We need the body of an air-cooled router spindle. It carries motor and bearings, and ducts air forward from a rear fan. Positions run rearward from its front face.

- **Z slide, 68 mm below the axis:** M8 at 35, 110 and 185 mm in two rows 78 mm apart; 6 mm dowels at 50 and 170 mm on one row.
- **Nose:** 97.98 mm spigot, 5 mm long; eight M5 on 113 mm.
- **Stator:** 100.1 mm, shrunk in from 40 to 160 mm; M5 key screw at 142 mm, 15 mm lead hole at 170 mm, both on top.
- **Rear seat, at 220 mm:** 99.98 mm spigot; 125 mm flange, 10 mm thick, behind the face; four M5 on 113 mm.
- **Rear cover:** 3 mm wall, flush outside, from 221.5 mm; four M4 at 230 mm.
- **Terminal box, 70 mm above the axis:** M4 pairs 19 mm apart at 121, 190.3 and 213 mm; M5 earth stud at 132 mm, 10.5 mm off the middle on the dowels' side, its nut on bare metal; three 3 mm cables run rearward beneath.
- **Dust hood's bracket:** two M5 in the front face, 78 mm apart, 57 mm below the axis.
- **Side away from the dowels:** three M5 at 156.5, 179.5 and 193.5 mm, level with the axis.

Loads: 7.2 Nm; 400 N sideways, 166 mm ahead. Width: 160 mm at most. Dusty, 35 °C. 1,500 a year; no foundry.

The air ducts are closed, about 200 mm long and of one section, so no cutter reaches them. Without a foundry, that makes the body an extrusion in 6063-T6, sawn and milled.

- **Tube:** 122 mm outside. On the 113 mm circle this leaves 2 mm of metal outside each M5 thread.
- **Cooling:** 22 fins, 2 mm thick, stand on the tube and pass the motor's heat to the air. The 2.8 mm skin is cut away over the first 16 mm, so the air leaves between the ribs.
- **Bore:** 98 mm at the front and 100 mm from 40 mm on. The 1 mm step stops the stator. Stator and rear seat share the 100 mm bore, and so one axis.
- **Feet:** 16 mm wide, with 4 mm beside each M8 thread.
- **Top rib:** 30 mm wide, for the box's screws, with an 8 × 8 mm cable channel between them.
- **Rear end:** the ribs run on 16 mm as tongues, 0.2 mm clear of the cover's inside, and take its screws.

CAD program (CadQuery, mm):

```python
"""Body."""

import cadquery as cq
from math import atan2, cos, degrees, radians, sin, sqrt, tan

WIDTH, AXIS_H, FLAT_W, SOLE_W, CORNER_R = 140, 68, 76, 104, 2
HALF = WIDTH / 2
NOSE_AT = 9
NOSE_L = 96
FLANGE_T = 11
BODY_AT, BODY_L, SKIN, TUBE_D, DUCT_R = NOSE_AT + NOSE_L + FLANGE_T, 220, 2.8, 122, 1
BODY_BORE = 100
FRONT_REGISTER = 98
DUCT_FIN_W, DUCT_FIN_GAP, DUCT_FIN_SETBACK = 2, 2.5, 24
DUCT_FINS = [a for right in (-23, -17.5, -12, 12, 17.5, 23, 35.5, 54, 59.5, 65, 70.5) for a in (right, 180 - right)]
TOP_RIB, SIDE_RIB, LUG_W, WEB_W, WEB_ANGLE, FOOT_W, FOOT_SPAN = 30, 14, 8, 2.5, 29, 16, 78
CUTBACK_L, CUTBACK_DEPTH, LUG_CUTBACK = 16, 5, 14
CHANNEL_W, CHANNEL_DEPTH, GROOVES, GROOVE_PITCH, GROOVE_W, GROOVE_DEPTH = 8, 8, 10, 7, 2, 0.5
SEAM = 1.5
COVER_WALL = 3
COVER_SCREW_AT = 346
LOW_SCREW_DROP = 13
TONGUE_L, TONGUE_INSET, TONGUE_BORE = 16, COVER_WALL + 0.2, 126
SIDE_HOLES_AT = (272.5, 295.5, 309.5)
MOUNT_PITCH = 75
CORE_AT = 156
LEADS_AT = 286
GROMMET_D = 15
STATOR_SCREW_AT = 258
BOX_AT = 228
HOOD_SCREW_X = 101
TAB_X = 74
BOX_SCREWS, TAB_SCREWS = ([(x, y) for x in xs for y in (-9.5, 9.5)] for xs in ((9, HOOD_SCREW_X), (TAB_X + 4.3,)))
EARTH, EARTH_SPOT = (20, 10.5), 0.3  # the earth stud's lower nut seats on a bare spot face
CABLE_GAP = 15.875


def pos(x, y, z=0):
    return cq.Location(cq.Vector(x, y, z))


def turn(axis, angle):
    return cq.Location(cq.Vector(0, 0, 0), cq.Vector(*axis), angle)


def ring_of(pcd, count, start=0):
    return [(pcd / 2 * cos(a), pcd / 2 * sin(a)) for a in (radians(start + 360 * k / count) for k in range(count))]


def on_front(points, z=0):
    return [pos(x, y, z) * turn((1, 0, 0), 180) for x, y in points]


def on_rear(points, z):
    return [pos(x, y, z) for x, y in points]


def on_side(angle, radius, z, aside=0):
    return turn((0, 0, 1), angle) * pos(radius, aside, z) * turn((0, 1, 0), 90)


def on_top(x, height, z):
    return on_side(90, height, z, -x)


CHAMFER_R = (HALF + FLAT_W / 2) / sqrt(2)
LOW_ANGLE = degrees(atan2(HALF - SOLE_W / 2, AXIS_H - FLAT_W / 2))
LOW_LUGS = [
    pos(side * HALF, -FLAT_W / 2) * turn((0, 0, 1), 90 - side * (90 + LOW_ANGLE)) * pos(0, -side * LOW_SCREW_DROP)
    for side in (1, -1)
]


def cover_screw_places(z):
    return [on_side(a, CHAMFER_R, z) for a in (45, 135)] + [lug * pos(0, 0, z) * turn((0, 1, 0), 90) for lug in LOW_LUGS]


NOSE_SCREWS = ring_of(113, 8, 22.5)
SEAT_SCREWS = NOSE_SCREWS[::2]
POINT = tan(radians(31)) / 2  # length of a drill's point for each mm of its diameter
EARTH_PLACE = on_top(EARTH[1], HALF, BOX_AT + EARTH[0] - BODY_AT)
# places, diameter, depth, pitch, flat
BODY_HOLES = {
    "nose screws": (on_front(NOSE_SCREWS), 5, 13, 0.8),
    "foot holes": (on_front([(s * FOOT_SPAN / 2, 11 - AXIS_H) for s in (1, -1)]), 5, 13, 0.8),
    "seat screws": (on_rear(SEAT_SCREWS, BODY_L), 5, 13, 0.8),
    "mounting holes": ([on_side(270, AXIS_H, BODY_L / 2 + k * MOUNT_PITCH, s * FOOT_SPAN / 2) for s in (1, -1) for k in (-s, 0, s)], 8, 16, 1.25),
    "dowel holes": ([on_side(270, AXIS_H, BODY_L / 2 + k * (MOUNT_PITCH - 15), FOOT_SPAN / 2) for k in (-1, 1)], 6, 10),
    "box screws": ([on_top(y, HALF, BOX_AT + x - BODY_AT) for x, y in BOX_SCREWS + TAB_SCREWS], 4, 10.5, 0.7),
    "earth stud": ([EARTH_PLACE], 5, 12, 0.8),
    "earth spot face": ([EARTH_PLACE], 10, EARTH_SPOT, 0, True),
    "stator screw": ([on_top(0, HALF - CHANNEL_DEPTH, STATOR_SCREW_AT - BODY_AT)], 5, 16, 0.8),
    "lead hole": ([on_top(0, HALF, LEADS_AT - BODY_AT)], GROMMET_D, 22, 0, True),
    "side holes": ([on_side(180, HALF, z - BODY_AT) for z in SIDE_HOLES_AT], 5, 8, 0.8),
    "cover screws": ([p * pos(0, 0, -TONGUE_INSET) for p in cover_screw_places(COVER_SCREW_AT - BODY_AT)], 4, 8, 0.7),
}


def bore(d, z0, z1):
    return cq.Workplane(origin=(0, 0, z0)).circle(d / 2).extrude(z1 - z0)


def prism(sketch, z, length):
    return cq.Workplane(origin=(0, 0, z)).placeSketch(sketch).extrude(length)


def turned(*corners):
    """Revolves a half section whose corners are (diameter, z)."""
    return cq.Workplane("XZ").polyline([(d / 2, z) for d, z in corners]).close().revolve(360, (0, 0, 0), (0, 1, 0))


def drills(places, d, depth, pitch=0, flat=False):
    core, deep = round(d - pitch, 1), depth + 3 * pitch
    corners = [(0, 0), (d, 0), (d, -depth)]
    if pitch:
        corners += [(core, -depth), (core, -deep)]
    corners.append((0, -deep if flat else -deep - core * POINT))
    drill = turned(*corners).val()
    return cq.Workplane(obj=cq.Compound.makeCompound([drill.moved(place) for place in places]))


RIGHT = [(SOLE_W / 2, -AXIS_H), (HALF, -FLAT_W / 2), (HALF, FLAT_W / 2), (FLAT_W / 2, HALF)]
OUTLINE = RIGHT + [(-x, y) for x, y in reversed(RIGHT)]


def outline(inset):
    """A line inset from the eight-sided section of body and rear cover."""
    section = cq.Wire.makePolygon([cq.Vector(x, y, 0) for x, y in OUTLINE], close=True)
    return section.offset2D(-inset, "intersection")[0]


def outside(inset):
    return cq.Sketch().rect(1.5 * WIDTH, 1.5 * WIDTH).face(outline(inset), mode="s")


def ducts():
    return (
        cq.Sketch()
        .face(outline(SKIN))
        .circle(TUBE_D / 2, mode="s")
        .rect(2 * WIDTH, SIDE_RIB, mode="s")
        .rect(2 * WIDTH, WEB_W, WEB_ANGLE, mode="s")
        .rect(2 * WIDTH, WEB_W, -WEB_ANGLE, mode="s")
        .push([pos(0, HALF)])
        .rect(TOP_RIB, WIDTH, mode="s")
        .reset()
        .push([pos(s * FOOT_SPAN / 2, -HALF) for s in (1, -1)])
        .rect(FOOT_W, WIDTH, mode="s")
        .reset()
        .push(LOW_LUGS + [turn((0, 0, 1), a) * pos(CHAMFER_R, 0) for a in (45, 135)])
        .rect(HALF, LUG_W, mode="s")
        .reset()
        .clean()
        .vertices()
        .fillet(DUCT_R)
        .reset()
    )


def duct_fins():
    """They stand on the stator's tube, and are cut away at the air outlets and the tongues"""
    return (
        cq.Sketch()
        .push([turn((0, 0, 1), a) * pos(TUBE_D / 2 - 1 + HALF / 2, 0) for a in DUCT_FINS])
        .rect(HALF, DUCT_FIN_W)
        .reset()
        .face(outline(SKIN + DUCT_FIN_GAP), mode="i")
        .clean()
        .vertices()
        .fillet(DUCT_R / 2)
        .reset()
    )


def air_outlets():
    """What is cut from the body's front end, so that the cooling air leaves between the ribs."""
    return (
        outside(CUTBACK_DEPTH)
        .rect(2 * WIDTH, SIDE_RIB, mode="s")
        .push([pos(0, HALF)])
        .rect(TOP_RIB, WIDTH, mode="s")
        .reset()
    )


STATOR_SEAT = [(FRONT_REGISTER, CORE_AT - BODY_AT), (BODY_BORE, CORE_AT - BODY_AT), (BODY_BORE, BODY_L - 1.5), (BODY_BORE + 3 * tan(radians(30)), BODY_L)]
FULL_L = BODY_L + TONGUE_L

grooves = cq.Workplane().rarray(WIDTH, GROOVE_PITCH, 2, GROOVES).rect(2 * GROOVE_DEPTH, GROOVE_W).extrude(FULL_L)
channel = (
    cq.Workplane(origin=(0, HALF, 0))
    .rect(CHANNEL_W, 2 * CHANNEL_DEPTH)
    .extrude(FULL_L)
    .edges("|Z")
    .fillet(DUCT_R)
)
body = (
    cq.Workplane()
    .polyline(OUTLINE)
    .close()
    .extrude(FULL_L)
    .edges("|Z")
    .fillet(CORNER_R)
    .cut(grooves)
    .cut(prism(ducts(), 0, FULL_L))
    .cut(bore(FRONT_REGISTER, 0, FULL_L))
    .cut(channel)
)
body = body.union(prism(duct_fins(), DUCT_FIN_SETBACK, BODY_L + SEAM - DUCT_FIN_SETBACK))
body = body.cut(turned(*STATOR_SEAT, (FRONT_REGISTER, BODY_L)))

lug_cutbacks = cq.Sketch().push(LOW_LUGS).rect(2 * LUG_CUTBACK, LUG_W + 2 * DUCT_R).reset()
body = body.cut(prism(air_outlets(), 0, CUTBACK_L)).cut(prism(lug_cutbacks, 0, CUTBACK_L))

for inset, z in ((SEAM, BODY_L), (TONGUE_INSET, BODY_L + SEAM)):  # the seam, and tongues for the rear cover
    body = body.cut(prism(outside(inset), z, TONGUE_L))
body = body.cut(bore(TONGUE_BORE, BODY_L, FULL_L))
body = body.cut(
    cq.Workplane(origin=(0, HALF, BODY_L + SEAM)).box(CABLE_GAP, HALF, TONGUE_L, centered=(True, True, False))
)

for holes in BODY_HOLES.values():
    body = body.cut(drills(*holes))

result = body
```
